- Hinge pin between a pair of link plates and the lever or nut that they pull, in a gripper's drive.
- Datum: outer face of the front plate, going inward. Front plate 0 to 2 mm; moving eye, 4 mm thick, in the middle; rear plate 2 mm. The stack needs 0.4 mm of side play in all.
- All holes are 3.00 to 3.01 mm. The pin stays fixed in the front plate, and the eye, of bronze or with a lined bush, turns on it.
- The rear plate is fitted last, from behind, in a deep slot, and held by a DIN 6799 clip of size 2.3, 0.6 mm thick.
- Room: 2 mm in front of the front plate, and up to 10.4 mm behind its outer face.
- Pull: 280 N at most, on the eye.
- 1,600 a year.

An eye turns on this pin under load, so its surface must be hard and smooth. I turn it from stainless 420, harden and temper it, and grind shank and seat.

The first 2 mm are 3.02 mm across and press into the front plate up to a head of 4.6 × 0.5 mm. The head sets the depth, and the pin then needs no holding when the clip goes on. The rest is 2.98 mm, which turns freely in the eye and lets the rear plate slide on.

The clip's groove starts 8.4 mm from the head: 8 mm of plates and eye plus the 0.4 mm of play. It is 2.3 mm across and 0.65 mm wide. Behind it 1 mm of pin remains, the least that DIN 6799 asks for behind this clip's groove; 0.8 mm would be 0.2 mm short. The end lies at 10.05 mm, 0.35 mm inside the room.

Each plate takes 140 N. With the eye's load spread over 4 mm, the bending moment is about 310 Nmm, or 120 MPa in the shank.

The model, in FreeCAD:

```python
"""Link pin. Pressed into the front plate up to its head; the groove for its clip sets the link's side play.
z = 0 is the front plate's outer face, and inward is -z"""

import FreeCAD as App
import Part
from FreeCAD import Vector

ARM_W = 4
LINK_T = 2
LINK_PLAY = 0.2
LINK_Y = ARM_W / 2 + LINK_PLAY + LINK_T
LINK_PIN_D, LINK_HEAD_D, LINK_HEAD_T, LINK_PIN_END = 3, 4.6, 0.5, 1  # DIN 6799 asks for 1 behind the groove
CLIP_GROOVE_D = 2.3
CLIP_GROOVE_W = 0.65
PRESS = 0.02
PUSH_FIT = 0.01


def turned(profile):
    """The half section of a turned piece, from (diameter, z) corners."""
    points = [Vector(d / 2, 0, z) for d, z in profile]
    return Part.Face(Part.makePolygon(points + points[:1]))


def link_pin_profile():
    d, seat, groove = LINK_PIN_D - 2 * PUSH_FIT, LINK_PIN_D + PRESS, -2 * LINK_Y
    end = groove - CLIP_GROOVE_W - LINK_PIN_END
    return [(d - 0.6, end), (d, end + 0.3), (d, groove - CLIP_GROOVE_W), (CLIP_GROOVE_D, groove - CLIP_GROOVE_W), (CLIP_GROOVE_D, groove), (d, groove),
            (d, -LINK_T - 0.1), (seat, -LINK_T), (seat, 0), (LINK_HEAD_D, 0), (LINK_HEAD_D, LINK_HEAD_T)]


profile = link_pin_profile()
section = turned([(0, profile[0][1]), *profile, (0, profile[-1][1])])
pin = section.revolve(Vector(0, 0, 0), Vector(0, 0, 1), 360)

result = pin
Part.show(result)
```
